- Keeps hinge pins from sliding out of a small grab that is dragged through scrap. It sits at the plain end of each pin, under a screw.
- One washer must serve all twelve pins of a grab: five of 3.5 mm, six of 4 mm and one of 5 mm. That makes 3,600 a year.
- Each pin ends 0.2 mm proud of the plate that it runs in, and has an M1.6 thread 3.2 mm deep.
- The screw is M1.6 × 3 with a hexagon head, 2.5 mm across flats and 1.1 mm high. Owners undo it with a small socket spanner.
- Only light end loads, but stones knock against the screw heads.
- Wet and sandy.

A flat washer would hold the pins, but it leaves the screw's small hexagon open to knocks. I make it a cup, with a rim standing 0.7 mm above the seat, round most of the 1.1 mm head.

The outside is 6.2 mm, so on the largest pin, 5 mm, 0.6 mm still overlaps the plate all round. That lets one washer do for every pin. The cup is 4.6 mm wide. The head measures 2.9 mm over its corners, which leaves 0.85 mm all round for a thin socket. The floor is 0.6 mm thick, so 2.4 mm of the screw's thread goes into the pin. The hole is 1.8 mm.

Stainless 303 cuts freely and nothing is welded to it. Cup, hole and outside are turned from bar in one holding, and the washer is parted off.

The model, in CadQuery:

```python
"""Pin washer."""

import cadquery as cq

LEAD = 0.3  # chamfer on the rim's outer edge
SCREW_CLEAR = 1.8
WASHER_D, WASHER_T, WASHER_RIM, WASHER_CUP_D = 6.2, 0.6, 1.3, 4.6


def half_section(points):
    """The half section of a turned piece, from (diameter, z) points."""
    return cq.Workplane("XZ").polyline([(d / 2, z) for d, z in points]).close()


def washer_section():
    """A cup, whose rim guards the head of its screw."""
    return [(SCREW_CLEAR, 0), (WASHER_D, 0), (WASHER_D, WASHER_RIM - LEAD), (WASHER_D - 2 * LEAD, WASHER_RIM), (WASHER_CUP_D, WASHER_RIM),
            (WASHER_CUP_D, WASHER_T), (SCREW_CLEAR, WASHER_T)]


washer = half_section(washer_section()).revolve(360, (0, 0, 0), (0, 1, 0))

result = washer
```
